This is the front wall of a dry-nitrogen cabinet, and four doors seal on it. Positions are from its centre line and bottom edge.
- Overall 1,250 × 1,680 mm. Side walls, floor, ceiling and roof end on its back face.
- Doors are 550 mm wide, centred 315 mm out, spanning heights 20 to 725 and 730 to 1,240 mm. Each gasket covers 3.5 to 18.5 mm inside the door's edge and pushes with up to 436 N. Access should be as large as this allows.
- M5 hinge screws: 610 mm out, 44 mm above and below heights 122, 623, 832 and 1,138.
- M5 keeper screws: 24.5 mm out, at 404, 428, 1,004 and 1,028. All screws enter blind blocks, welded gas-tight behind, and need 0.5 mm of adjustment. The hinges and keepers have 6 mm holes too.
- Channels of 1.5 mm sheet are welded behind it: one 106 × 60 mm up the centre line, and on each side one 40 × 15 mm, 523 mm long, along the strip between the door rows.
- Equipment access, 1,100 × 300 mm, above the ceiling's edge at 1,317.2. Keep the top 27 mm for the roof and brackets.
- Wiped with isopropanol; no paint.
- At most 10 kg; 150 a year.

Four gaskets need a flat face with no joint or step across them, so the whole wall is laser-cut from one sheet of 304 and polished.

The sheet is 2 mm thick. In bending that is (2/1.2)³ = 4.6 times as stiff as 1.2 mm, but not enough alone for the 49 mm strip between the door rows. Two gaskets push on it with 0.18 N/mm each over 506 mm, which would bend the bare strip about 10 mm even with fixed ends, and the gaskets are squeezed by only 2.4 mm. The channel welded behind makes it about 96 times as stiff, so it bends some 0.5 mm even on free ends. The net area is 0.60 m², so it weighs 0.60 × 2 × 7.9 = 9.5 kg; 3 mm would pass the 10 kg limit.

The door openings are 506 × 661 and 506 × 466 mm. They leave a 22 mm land under each door edge. Its last 0.3 mm is the broken edge, so 3.2 mm stays flat beyond the gasket.

Square laser-cut edges can cut the hands that reach in and wipe. Before the wall is welded in, they are broken 0.3 mm at 45°: the openings on both faces, the outline on the front. The outline's back edge stays square for the welds, and so do the screw holes, which the hinges and keepers cover.

All 24 screw holes are 6 mm, which gives M5 screws 0.5 mm of play each way for error in placing the blocks. Once the blocks are welded the screws can't shift, and the 0.5 mm of adjustment comes from the 6 mm holes in the hinges and keepers. The wall's holes lie outside the gaskets, and the blind blocks behind close them.

The equipment opening, 1,130 × 320 mm, starts 4.2 mm above the ceiling's edge, so that edge has metal to be welded to. The 38.6 mm left above it takes the roof and the brackets.

CAD program (build123d, mm):

```python
"""Front frame, drawn flat: x from the centre line, y up from the ground, which is 110 mm below the wall's bottom edge.

The doors seal on the face at z = 0; the back is at z = -2.
"""

from build123d import *


class Row:
    """A row of doors: the height of its middle, its doors' height and the height of its latches' pivots."""

    def __init__(self, z, height, latch_z):
        self.z, self.height, self.latch_z = z, height, latch_z


T = 1.2
T_FRAME = 2
UPSTAND = 15
EDGE_BREAK = 0.3  # at 45 degrees, on the cut edges that a hand meets
LOOSE = {3: 3.6, 4: 5, 5: 6, 6: 7}  # clearance holes by thread, with extra play
WIDTH = 1250
HEIGHT = 1680
SKIRT_Z = 110
MID_Z = SKIRT_Z + HEIGHT / 2
TUBE = 25
PLATE_T = 6
FLOOR_Z = SKIRT_Z + PLATE_T + TUBE + T
CHAMBER_H = 1270
DECK_Z = FLOOR_Z + CHAMBER_H + T
LOWER, UPPER = Row(482.5, 705, 480), Row(1095, 510, 1080)
DOOR_W, DOOR_T, DOOR_X, DOOR_LAP = 550, 30, 315, 22
GAP = 5.6  # between door and wall; squeezes the gasket 30% at the hinges and 24% at the seated latch, with about 0.18 N a mm
FACE_Y = -GAP - DOOR_T
INNER_X = DOOR_X - DOOR_W / 2
HINGE_END = 102
HINGE_X = 610
HINGE_PITCH = 88
HINGE_T = 5
SCREW_PITCH = 24
LEVER_W = 14
LATCH_PLATE_T = 6
WASHER_T = 2.5
LEVER_X = INNER_X - LATCH_PLATE_T - WASHER_T - LEVER_W / 2
KEEPER_SEAT = 11
KEEPER_UP = 46
KEEPER_HOLES = KEEPER_UP - SCREW_PITCH / 2, KEEPER_UP + SCREW_PITCH / 2  # heights of a keeper's two screws above the pivot of its latch
CUT = Mode.SUBTRACT


def pair(pitch):
    return -pitch / 2, pitch / 2


def front(x, z, y=FACE_Y):
    return Pos(x, y, z) * Rot(90, 0, 0)


SIDES = (-1, 1)
DOORS = [(row, side) for row in (LOWER, UPPER) for side in SIDES]
HINGES = [(side, row.z + z) for row, side in DOORS for z in pair(row.height - 2 * HINGE_END)]
HINGE_SCREWS = [front(side * HINGE_X, z + dz, -HINGE_T) for side, z in HINGES for dz in pair(HINGE_PITCH)]
KEEPER_SEATS = [front(side * LEVER_X, row.latch_z, 0) for row, side in DOORS]
KEEPER_SCREWS = [at * Pos(0, y, KEEPER_SEAT) for at in KEEPER_SEATS for y in KEEPER_HOLES]

with BuildPart() as part:
    with BuildSketch():
        with Locations((0, MID_Z)):
            Rectangle(WIDTH, HEIGHT)
        with Locations((0, DECK_Z + UPSTAND + 3)):
            RectangleRounded(WIDTH - 120, 320, 5, align=(Align.CENTER, Align.MIN), mode=CUT)  # equipment access
        for row, side in DOORS:
            with Locations((side * DOOR_X, row.z)):
                RectangleRounded(DOOR_W - 2 * DOOR_LAP, row.height - 2 * DOOR_LAP, 5, mode=CUT)
        with Locations([(at.position.X, at.position.Z) for at in HINGE_SCREWS + KEEPER_SCREWS]):
            Circle(LOOSE[5] / 2, mode=CUT)
    extrude(amount=-T_FRAME)
    faces = part.faces().sort_by(Axis.Z)
    openings = [wire for face in (faces[0], faces[-1]) for wire in face.inner_wires() if wire.length > 100]  # not the screw holes
    chamfer([edge for wire in (faces[-1].outer_wire(), *openings) for edge in wire.edges()], EDGE_BREAK)  # the outline's back edge is welded

result = part.part
```
